Design the insulating link that pushes a vacuum interrupter's live moving contact from an earthed drive above it. The breaker is for 12 kV and stands outdoors, but this link works in the dry air of its tank.

- Lower end, the datum: a live steel insert, 20 mm across, reaches 30 mm up into the part. Its inner end is rounded.
- Upper end: an earthed steel insert, also 20 mm across and 30 mm deep, with two grooves 4 mm long and 17 mm across.
- Bare live and earthed metal must be at least 125 mm apart in air. Withstand is 42 kV for one minute and 75 kV impulse.
- Load: 2,000 N of thrust while closed. Opening pulls the other way.
- Motion: 11 mm along its axis, 10,000 operations, from -25 to +40 °C.
- Room: a cylinder of 90 mm diameter.
- Quantity: 6,000 a year.

The link needs strength along its axis and 125 mm of insulation in one body. Epoxy gives both, and it is gelled under pressure straight round the two steel inserts, so there is no glued joint.

The rod is 130 mm long, which meets the air distance with 5 mm over. Between the inserts 70 mm of solid resin remains. Four sheds, 54 mm across, lengthen the surface path from 130 to about 177 mm: each adds 2 x 8.4 + 3 - 8 = 11.8 mm.

The core is 38 mm thick. That leaves 9 mm of resin round each insert, and 2,000 N on 1,134 mm² is only 1.8 N/mm².

The mould parts in a plane through the axis. The sheds thin from 8 mm at the root to 3 mm at the rim, so that both halves draw off them freely.

The model, in CadQuery:

```python
"""Insulating rod."""

import cadquery as cq

INSERT_L = 30
INSULATOR_D = 38
INSULATOR_L = 130
INSERT_D = 20
INSERT_GROOVES = (8, 17)


def insert_body(*grooves):
    """The knurled part of an insert, which the resin grips. Its end is rounded for the field, and only the earthed one has grooves."""
    body = cq.Workplane("XY").circle(INSERT_D / 2).extrude(INSERT_L).faces(">Z").edges().fillet(3)
    for z in grooves:
        groove = cq.Workplane("XY", origin=(0, 0, z)).circle(INSERT_D).circle((INSERT_D - 3) / 2).extrude(4)
        body = body.cut(groove)
    return body


r = INSULATOR_D / 2
sheds = [p for z in range(26, INSULATOR_L, 26) for p in ((r, z - 4), (r + 8, z - 1.5), (r + 8, z + 1.5), (r, z + 4))]
rod = (
    cq.Workplane("XZ")
    .polyline([(0, 0), (r, 0), *sheds, (r, INSULATOR_L), (0, INSULATOR_L)])
    .close()
    .revolve(360, (0, 0, 0), (0, 1, 0))
    .cut(insert_body())
    .cut(insert_body(*INSERT_GROOVES).rotate((0, 0, 0), (1, 0, 0), 180).translate((0, 0, INSULATOR_L)))
)

result = rod
```
